A distance sensor hangs under the forward link of a light swinging arm. This crosspiece joins the sensor's board to the link.

Datum: the board's centre; "inward" is toward the arm's elbow.
- The link above is two flat strips, each 10 mm wide, 31 mm over both, with an 11 mm gap.
- The back of the board carries three chips in a row across the link, all equally high. They cover 3 mm either side of the datum along the link.
- A pin header stands up from the board, starting 7.4 mm inward. Its plug lies in the gap and must stay free.
- The link strips end 6 mm outward of the datum, in full round ends of 5 mm radius.
- A child's knock can press the sensor with 10 N.
- The arm's drive is small, so keep it light. One piece.

What the sensor needs is a flat seat across the gap, and a sawn piece of beech, 31 x 10 x 2 mm, gives it with almost no weight.

The 31 mm length ends flush with the outer edges of the strips, so the glue reaches across each strip. Only the two outward corners stick out, by 0.4 mm, where the strips' ends are rounded; they stay well inside the 43 mm length of the board.

Along the link the piece covers 7 mm inward to 3 mm outward of the board's centre. It bears on all three chips, which give the hot melt a level surface, and stops 0.4 mm short of the pin header.

The thickness is enough for the knock. Taken as 10 N in the middle between strip centres 21 mm apart, the bending is 10 × 21 / 4 = 53 N mm. On a section modulus of 6.7 mm³ that is 8 MPa, a small part of beech's strength. The piece is a plain block, so it is cut from strip with two saw cuts.

The model, in OpenSCAD:

```openscad
// Sensor backing.
//
// The origin is the middle of the face glued to the link, 2 mm inward of the board's centre.
// x runs across the link, y outward, z toward the board.

$fn = 96;

narrow_stick = 10;
narrow_thick = 2;
link_width = 31;

module backing() {
    translate([-link_width / 2, -narrow_stick / 2, 0])
        cube([link_width, narrow_stick, narrow_thick]);
}

backing();
```
